At the front of a mine-search drone a search coil hangs on the end of a rod, and its tilt is set by hand. This piece is the rod's end and the coil's pivot. There must be no metal in it.

Datum: the pivot axis, which lies across the rod's axis. The rod is a laminate tube, 16 mm outside and 13 inside. It ends 30 mm behind the pivot, with a notch 3 wide and 5 long in its top. The coil has two ears, 21.4 mm apart, with 6.3 mm holes for a plastic M6 bolt. A rubber washer 2 mm thick goes on each side, to be squeezed by 0.3 mm. The coil's flat bridge passes 16 mm from the pivot, below it.

The coil may tilt from 0.5° to 43.5° nose-up of the rod's line, and must stop there. It weighs 0.23 kg, and a hard landing is 3.6 g, so 8 N about 33 mm ahead of the pivot. Thirty a year.

Ears and washers set the width: 21.4 − 2 × 1.7 = 18 mm. The eye is 20 mm high round a 6.3 mm hole, which leaves 6 mm to the coil's bridge.

That gap holds the stops. Two horns, 9 mm wide, stand out from the eye, one below it and one at its front, each with a flat face that meets the bridge squarely at one end of the tilt. Sintering in PA12 makes them with the eye, at the right angles and without metal.

Behind the eye an 18 mm collar butts on the rod's end. A 12.7 mm spigot, 25 mm long, is bonded inside the tube, with 0.15 mm all round for glue. A rib 2.8 mm wide enters the notch, so the pivot is level when the glue sets.

The spigot has an 8 mm bore. At its root 8 N acts at 63 mm, 0.5 N m on 169 mm³, which is 3 MPa.

The model, in FreeCAD:

```python
"""Rod eye."""

import FreeCAD as App
import Part
from FreeCAD import Vector

LEAD_IN = 0.5
GLUE_GAP = 0.3
RIB_NOTCH = (3, 5)
ROD_SLOPE = 15.5
ROD_D = 16
ROD_WALL = 1.5
EYE_L = 30
EYE_W = 18
EYE_SPIGOT = 25
COIL_PITCH = 18
BRIDGE_H = 4
EAR_Z = 20
EAR_R = 11
PIVOT_HOLE = 6.3
COIL_RANGE = (-10, 33)  # degrees nose-down from a pose COIL_PITCH above level; within it the coil stays above the soles of the drone's feet
X = Vector(1, 0, 0)
Y = Vector(0, 1, 0)


def strut(x0, x1, width, thickness):
    """A round-ended bar between two points of the x axis, centred on y = 0."""
    r, y = width / 2, -thickness / 2
    outline = Part.Wire([
        Part.LineSegment(Vector(x0, y, -r), Vector(x1, y, -r)).toShape(),
        Part.Arc(Vector(x1, y, -r), Vector(x1 + r, y, 0), Vector(x1, y, r)).toShape(),
        Part.LineSegment(Vector(x1, y, r), Vector(x0, y, r)).toShape(),
        Part.Arc(Vector(x0, y, r), Vector(x0 - r, y, 0), Vector(x0, y, -r)).toShape(),
    ])
    return Part.Face(outline).extrude(Y * thickness)


RIB_W, RIB_L = RIB_NOTCH[0] - 0.2, RIB_NOTCH[1] - 2  # a sintered rib in such a notch


def make_rod_eye():
    """The rod's end; the coil's pivot is y."""
    collar = Part.makeCylinder(ROD_D / 2 + 1, EYE_L - 12)
    collar.Placement = App.Placement(Vector(-EYE_L, 0, 0), App.Rotation(Vector(1, 1, 1), 120))
    eye = collar.fuse(strut(-10, 0, 2 * EAR_R - 2, EYE_W)).removeSplitter()

    for angle, s in zip(COIL_RANGE, (1, -1)):  # a horn meets the coil's bridge at either end of its range
        points = [(0, -EAR_R + 3), (s * 7, BRIDGE_H - EAR_Z), (s * 11, BRIDGE_H - EAR_Z), (s * 8, 0)]
        outline = Part.makePolygon([Vector(x, -EYE_W / 4, z) for x, z in points + points[:1]])
        horn = Part.Face(outline).extrude(Y * (EYE_W / 2))
        eye = eye.fuse(horn.rotated(Vector(0, 0, 0), Y, angle - COIL_PITCH - ROD_SLOPE))

    spigot = Part.makeCylinder((ROD_D - 2 * ROD_WALL - GLUE_GAP) / 2, EYE_SPIGOT, Vector(-EYE_L, 0, 0), -X)
    tip = min(spigot.Edges, key=lambda e: e.CenterOfMass.x)
    eye = eye.fuse(spigot.makeChamfer(LEAD_IN, [tip]))

    rib = Part.makeBox(RIB_L, RIB_W, ROD_D / 2, Vector(-EYE_L - RIB_L, -RIB_W / 2, 0))  # enters the rod's notch
    eye = eye.fuse(rib).removeSplitter()

    eye = eye.cut(Part.makeCylinder(ROD_D / 4, EYE_SPIGOT + 10, Vector(-EYE_L - EYE_SPIGOT, 0, 0), X))
    eye = eye.cut(Part.makeCylinder(PIVOT_HOLE / 2, 2 * EYE_W, Vector(0, -EYE_W, 0), Y))
    return eye


result = make_rod_eye()
Part.show(result)
```
